Each foot of a walking robot rolls sideways under its ankle, driven by a motor in the heel. Design the cover that shuts motor and bearing into the foot; 10,000 a year.

Datum: the roll axis, directly below the ankle pivot; distances run backward. The foot forms the lower half of everything, up to the axis.
- Ankle journal: 6.96 mm, ending at 11. It takes the landings.
- Gear motor: 12 wide, 10 high, face at 12, gearbox to 21, can to 36, terminals to 39. Its torque reaches 0.19 N m. It must carry no landing load.
- Foot bosses for fixing: 11.4 to each side at 15.5, tops 2.7 below the axis. Each has a pilot for a 2 mm tapping screw, and round it a locating spigot, 3.5 across and 1.2 high.
- A ring magnet, 10 mm across, turns with the ankle from 4.7 to 6.7. A flat sensor, 4 × 3.15 × 1.5 mm, must sit above it.
- Ankle bracket: back to 25 it sweeps everything above you that is more than 9.6 mm from the axis, up to 43° to one side. Ahead of 4.7 it reaches down to the axis.
- The motor's and sensor's leads join a cable loom, tied 11 above the axis behind the motor.

I mould the cap in ABS as the upper half of a box, parted at the roll axis. In front, a half bore of 7.06 mm closes over the journal. The motor's pocket touches only its sides, with 0.03 to 0.08 mm of play each; 0.2 mm stays free above. Landings therefore go into the journal, while the sides hold the motor against its torque.

The roof is 1.4 mm thick and ends 6.6 mm above the axis. Its square corners would be 9.9 mm from the axis, inside the bracket's sweep. A 1.2 mm chamfer brings them to 9.2.

Two side lugs reach down to the foot's bosses, with seats for locating spigots and holes for screws. A tongue of the roof runs forward over the magnet and carries the sensor between two low ribs, which also guide its wires back.

Behind the motor a notch lets its leads out. Beside it stands a bar for the cable tie, with a lip that keeps the tie from slipping off.

The part in FreeCAD (millimetres):

```python
"""Heel cap. It shuts the journal and the motor in, and carries the angle sensor and the loom's last anchor. Two ears stand at its sides.
The origin is on the ground below the ankle pivot, 8 under the roll axis; y runs backward and z up."""

import math
import FreeCAD as App
import Part
from FreeCAD import Vector

WALL = 1.6
DRAFT = 1.0
FINE_DRAFT = 0.6  # posts, seats and bores
SHUT_DRAFT = 4  # where the halves of a mould shut on each other
CLEAR_D = 2.2
WELL_D = 4.4  # takes the screw's head
SPIGOT = (3.5, 1.2)  # round a screw, it locates one moulding on the next: diameter and height
SPIGOT_PLAY = (0.04, 0.5)  # where its seat locates, and where it leaves room for shrinkage
SPIGOT_BOSS_D = 5.6
CABLE_TIE = (1.8, 0.9)  # width and thickness of its band
ANCHOR = (2.8, 6)  # a square bar: side and length
ANCHOR_SLOT = (1.1, 2.2)
LOOM_T = 2  # under a tie
ROLL_Z = 8
ROLL_JOURNAL = (6.96, 11)  # diameter and end
HALL = (4, 3.15, 1.5)  # TO-92 flat
HALL_Y = 5.1
HEEL_MOTOR_Y = 12  # its face
HEEL_MOTOR_FLOAT = 0.2  # above and below it, so that landings go through the journal
HEEL_BOX = (7, 41.4, 1.4)  # round the motor: front, back and wall
HEEL_CHAMFER = 1.2  # the bracket swings over these corners
HEEL_SCREW = (11.4, 15.5)
LEAD_WAY_TOP = 5.3  # tops of the foot's bosses, where the lugs end
HEEL_EAR = (8.8, 29, 36, 16.5)  # half width, front, back and top
HEEL_LEAD = (-3.4, 2.2)  # place and width of the notch for the motor's leads
HEEL_ANCHOR = (38.6, 19, 21.4)  # front of its bar, height of the tie, and top
MICRO_W = 12
MICRO_H = 10
MICRO_GEARS = 9

SIDES = (1, -1)
HEEL_LIP = (HEEL_ANCHOR[1] + ANCHOR_SLOT[1] / 2, HEEL_ANCHOR[0] + ANCHOR[0] + 1)  # underside and tip
HEEL_TOP = ROLL_Z + MICRO_H / 2 + HEEL_MOTOR_FLOAT + HEEL_BOX[2]
UP = Vector(0, 0, 1)


def rounded(radius, z, *arcs):
    """A closed wire of arcs, each given by its centre and its two angles, with lines between them."""
    arcs = [Part.makeCircle(radius, Vector(x, y, z), UP, a, b) for x, y, a, b in arcs]
    edges = []
    for arc, following in zip(arcs, arcs[1:] + arcs[:1]):
        line = Part.makeLine(arc.valueAt(arc.LastParameter), following.valueAt(following.FirstParameter))
        edges += [arc, line]
    return Part.Wire(edges)


def rectangle(x0, x1, y0, y1, z, radius=0):
    if radius:
        return rounded(
            radius, z,
            (x0 + radius, y0 + radius, -180, -90),
            (x1 - radius, y0 + radius, -90, 0),
            (x1 - radius, y1 - radius, 0, 90),
            (x0 + radius, y1 - radius, 90, 180),
        )
    return Part.makePolygon([Vector(x0, y0, z), Vector(x1, y0, z), Vector(x1, y1, z), Vector(x0, y1, z), Vector(x0, y0, z)])


def block(x0, x1, y0, y1, start, end, taper=0, radius=0):
    """Goes from start to end in z, narrowing by the taper."""
    x0, x1 = sorted((x0, x1))
    if not taper:
        return Part.makeBox(x1 - x0, y1 - y0, abs(end - start), Vector(x0, y0, min(start, end)))
    d = abs(end - start) * math.tan(math.radians(taper))
    first = rectangle(x0, x1, y0, y1, start, radius)
    last = rectangle(x0 + d, x1 - d, y0 + d, y1 - d, end, radius - d if radius else 0)
    return Part.makeLoft([first, last], True, True)


def prism(points, y0, y1):
    """Extrudes a polygon of x and z from y0 to y1."""
    corners = [Vector(x, y0, z) for x, z in points]
    return Part.Face(Part.makePolygon(corners + corners[:1])).extrude(Vector(0, y1 - y0, 0))


def slot(x, y, z, radius, reach):
    """A slot along x; reach is from its middle to the centres of its ends."""
    return rounded(radius, z, (x - reach, y, 90, 270), (x + reach, y, -90, 90))


def heel_bar(bottom, top, y0, y1):
    """The anchor on the heel cap: its sides lean, as the mould's halves shut beside it."""
    corners = [(ANCHOR[0] / 2 - (z - HEEL_ANCHOR[1] + CABLE_TIE[0] / 2) * math.tan(math.radians(SHUT_DRAFT)), z) for z in (bottom, top)]
    return prism(corners + [(-x, z) for x, z in corners[::-1]], y0, y1)


(ear, ear_front, ear_back, ear_top), (lead_x, lead_w), (front, back, wall), (bar_y, _, bar_top) = HEEL_EAR, HEEL_LEAD, HEEL_BOX, HEEL_ANCHOR
gears_back, ceiling, half, bar, (screw_x, screw_y) = HEEL_MOTOR_Y + MICRO_GEARS + 0.1, HEEL_TOP - wall, MICRO_W / 2 + wall, ANCHOR[0], HEEL_SCREW

# The upper half of the box round the heel motor, parted at the roll axis, with its half of the journal's bearing. Only its sides touch the motor.
inner = MICRO_W / 2 + 0.03
cap = block(-inner - wall, inner + wall, front, back, ROLL_Z, HEEL_TOP, FINE_DRAFT, 0.8)
cuts = [
    block(-inner, inner, HEEL_MOTOR_Y - 0.1, back - wall, ceiling, ROLL_Z, -FINE_DRAFT),
    Part.makeCylinder((ROLL_JOURNAL[0] + 0.1) / 2, HEEL_MOTOR_Y - front + 0.2, Vector(0, front - 0.2, ROLL_Z), Vector(0, 1, 0)),
]
core_h = 7.5 - WALL
for side in SIDES:
    # against sinks beside the bearing
    cuts.append(Part.makeCone(0.9, 0.9 + core_h * math.tan(math.radians(FINE_DRAFT)), core_h, Vector(side * 5.2, (front + HEEL_MOTOR_Y) / 2, ROLL_Z + WALL)))
    x = side * half
    cuts.append(prism([(x - side * HEEL_CHAMFER, HEEL_TOP), (x + side * 0.2, HEEL_TOP), (x + side * 0.2, HEEL_TOP - HEEL_CHAMFER - 0.2)], front - 1, back + 1))
for tool in cuts:
    cap = cap.cut(tool)

parts = [block(-HALL[0] / 2 - 1.1, HALL[0] / 2 + 1.1, HALL_Y, front + 1, ceiling + 0.3, HEEL_TOP)]  # over the magnet
for side in SIDES:
    lug_front, lug_back = screw_y - SPIGOT_BOSS_D / 2, screw_y + SPIGOT_BOSS_D / 2
    lug = Part.makeCylinder(SPIGOT_BOSS_D / 2, ROLL_Z - LEAD_WAY_TOP, Vector(side * screw_x, screw_y, LEAD_WAY_TOP))
    lug = lug.fuse(block(side * (half + 0.2), side * screw_x, lug_front, lug_back, ROLL_Z, LEAD_WAY_TOP)).removeSplitter()
    parts += [
        block(side * (ear - 1.8), side * ear, ear_front, ear_back, ROLL_Z, ear_top, DRAFT, 0.6),
        block(side * (half - 0.5), side * (screw_x - WELL_D / 2), lug_front, lug_back, ROLL_Z, ROLL_Z + 1.8),
        lug,
        block(side * 4.8, side * 6.2, gears_back, gears_back + 1.2, ceiling, ceiling - 1),  # behind the gearbox
        block(side * (HALL[0] / 2 + 0.1), side * (HALL[0] / 2 + 1.1), HALL_Y, ear_front, HEEL_TOP, HEEL_TOP + 1.2),  # the sensor and its wires lie between these
    ]
parts.append(heel_bar(HEEL_TOP - 0.5, bar_top, bar_y, bar_y + bar))
parts.append(heel_bar(HEEL_LIP[0], bar_top, bar_y, HEEL_LIP[1]))  # keeps the tie on
for piece in parts:
    cap = cap.fuse(piece).removeSplitter()

# A round seat and a slot locate the piece; the slot points toward the round one and only keeps the piece from turning.
close, wide = SPIGOT_PLAY
seat_r, seat_h, reach = (SPIGOT[0] + close) / 2, SPIGOT[1] + 0.1, (wide - close) / 2
cuts = [Part.makeCylinder(CLEAR_D / 2, ROLL_Z - LEAD_WAY_TOP, Vector(side * screw_x, screw_y, LEAD_WAY_TOP)) for side in SIDES]
cuts += [
    Part.makeCylinder(seat_r, seat_h, Vector(screw_x, screw_y, LEAD_WAY_TOP)),
    Part.makeCone(seat_r + 0.3, seat_r - 0.1, 0.4, Vector(screw_x, screw_y, LEAD_WAY_TOP)),  # lead-in
    Part.Face(slot(-screw_x, screw_y, LEAD_WAY_TOP, seat_r, reach)).extrude(Vector(0, 0, seat_h)),
    Part.makeLoft([
        slot(-screw_x, screw_y, LEAD_WAY_TOP, seat_r + 0.3, reach),
        slot(-screw_x, screw_y, LEAD_WAY_TOP + 0.4, seat_r - 0.1, reach),
    ], True, True),  # lead-in
    block(lead_x - lead_w / 2, lead_x + lead_w / 2, bar_y - LOOM_T, back + 1, ROLL_Z, HEEL_TOP, -DRAFT),
]
for tool in cuts:
    cap = cap.cut(tool)

result = cap.removeSplitter()
Part.show(result)
```
